- Left member of a benchtop machine's base. It joins cross members, an upright, legs and deck.
- Datum: front end, underside; y rearward, z up. The ends lie at y 0 and 620. Cross members and upright leave 30 mm between their faces; the top may reach z 60.
- Inner face: three cross members at y 70, 310 and 580, each with two M6 threads 12 either side, z 15.
- Outer face: upright, four M8 bolts at y 488 and 532, z 15 and 39; two 6 mm dowels at y 464 and 556, z 27; cables through a 22 mm bush at y 510, z 27.
- Each end: a piece held by M6 at z 15 and 39.
- Below: M8 leg studs at y 30 and 548, 7 mm inward of centre.
- Deck panel, 1.5 thick, underside at z 53.4, slides in from the rear.
- The upright presses down with 170 N and rocks sideways with 26 N m.
- Indoors; 300 a year.

Most of what this member must offer runs along its whole length, so it is an extruded 6063 section, 30 x 57 mm, sawn to 620. Two 5 mm ports at z 15 and 39 take M6 threads at both ends. A groove 2.2 wide and 4 deep in the inner face carries the deck with no screws. A T-slot runs along the top.

The hollow cell lies only between z 21 and 33. The upright's bolts pass above and below it, where the metal is solid but for the ports, and can be tightened hard without crushing a wall. Even taken over only the 24 mm between bolt rows, its 26 N m pulls 1.1 kN on two M8, which is light.

The cross members' screws sit in 11 mm counterbores from outside, 26 deep, so short M6 screws clamp the last 4 mm. The dowel holes are tight and go through the outer wall only. The cable hole is 22.5 mm, so the bush passes freely and the dowels alone locate the upright.

CAD program (CadQuery, mm):

```python
"""Left side rail."""

import cadquery as cq

PITCH = {2.5: 0.45, 3: 0.5, 4: 0.7, 5: 0.8, 6: 1, 8: 1.25}
CLEAR = {2.5: 2.9, 3: 3.4, 4: 4.5, 5: 5.5, 6: 6.6, 8: 9}
HEAD_BORE = {3: 6.5, 4: 8, 5: 9.5, 6: 11, 8: 14}
DOWEL_FIT = 0.02  # a dowel's hole is reamed this much under size where it grips, and over size where it slips
BASE_W, BASE_L, DECK_Z = 680, 620, 120
SIDE_W, SIDE_H, SIDE_WALL = 30, 57, 4
SIDE_X, FRAME_Z = (BASE_W - SIDE_W) / 2, DECK_Z - SIDE_H
SIDE_PORTS, SIDE_CELL = (15, 39), (21, 33)
DECK_SEAT_Z = 116.4
GROOVE_W = 2.2
GROOVE_DEPTH = 4
CROSS_H = 30
CROSS_YS, CROSS_PORT = (70, 310, 580), 12
CORNER_Z = sum(SIDE_PORTS) / 2
LEG_X = 318
LEG_YS = (30, 548)
LEG_STUD = 11
COLUMN_Y = 510
COLUMN_BOLTS = 22
COLUMN_DOWELS = 46
CABLE_WAY = 22
BUSH_PLAY = 0.5  # the cable bush seats in the column and passes freely through the side rail, so that only the dowels locate them


def both(half, about=0):
    return (about - half, about + half)


def bar(xs, zs, radius=0):
    """A bar as long as the rail, with its long edges rounded."""
    body = cq.Workplane("XY").box(xs[1] - xs[0], BASE_L, zs[1] - zs[0], centered=False)
    if radius:
        body = body.edges("|Y").fillet(radius)
    return body.translate((xs[0], 0, zs[0]))


half, groove = SIDE_W / 2, DECK_SEAT_Z - FRAME_Z
ports = [(0, z) for z in SIDE_PORTS]

rail = (
    bar(both(half), (0, SIDE_H), radius=0.6)
    .cut(bar(both(half - SIDE_WALL), SIDE_CELL, radius=1))  # the column's bolts pass through solid metal above and below it
    .cut(bar(both(4), (SIDE_H - 3, SIDE_H)))  # T-slot
    .cut(bar(both(7), (SIDE_H - 6.5, SIDE_H - 2), radius=0.6))
    .cut(bar((half - GROOVE_DEPTH, half), (groove, groove + GROOVE_W)))
)

front = cq.Workplane("XZ")
back = cq.Workplane("XZ", origin=(0, BASE_L, 0))
outside = cq.Workplane("YZ", origin=(-half, 0, 0))
underside = cq.Workplane("XY")

# threads are drawn plain, at their major diameter
rail = (
    rail.copyWorkplane(front)
    .pushPoints(ports).circle((6 - PITCH[6]) / 2).cutBlind(-BASE_L)
    .copyWorkplane(front)
    .pushPoints(ports).circle(6 / 2).cutBlind(-16)
    .copyWorkplane(back)
    .pushPoints(ports).circle(6 / 2).cutBlind(16)
)

cross_bolts = [(y, CROSS_H / 2) for about in CROSS_YS for y in both(CROSS_PORT, about)]
column_bolts = [(y, z) for y in both(COLUMN_BOLTS, COLUMN_Y) for z in SIDE_PORTS]
column_dowels = [(y, CORNER_Z) for y in both(COLUMN_DOWELS, COLUMN_Y)]

rail = (
    rail.copyWorkplane(outside)
    .pushPoints(cross_bolts).circle(CLEAR[6] / 2).cutBlind(SIDE_W)
    .copyWorkplane(outside)
    .pushPoints(cross_bolts).circle(HEAD_BORE[6] / 2).cutBlind(SIDE_W - SIDE_WALL)
    .copyWorkplane(outside)
    .pushPoints(column_bolts).circle(CLEAR[8] / 2).cutBlind(SIDE_W)
    .copyWorkplane(outside)
    .pushPoints(column_dowels).circle((6 - DOWEL_FIT) / 2).cutBlind(SIDE_WALL)
    .copyWorkplane(outside)
    .pushPoints([(COLUMN_Y, CORNER_Z)]).circle((CABLE_WAY + BUSH_PLAY) / 2).cutBlind(SIDE_W)
    .copyWorkplane(underside)
    .pushPoints([(SIDE_X - LEG_X, y) for y in LEG_YS]).circle(8 / 2).cutBlind(LEG_STUD + 4)
)

result = rail
```
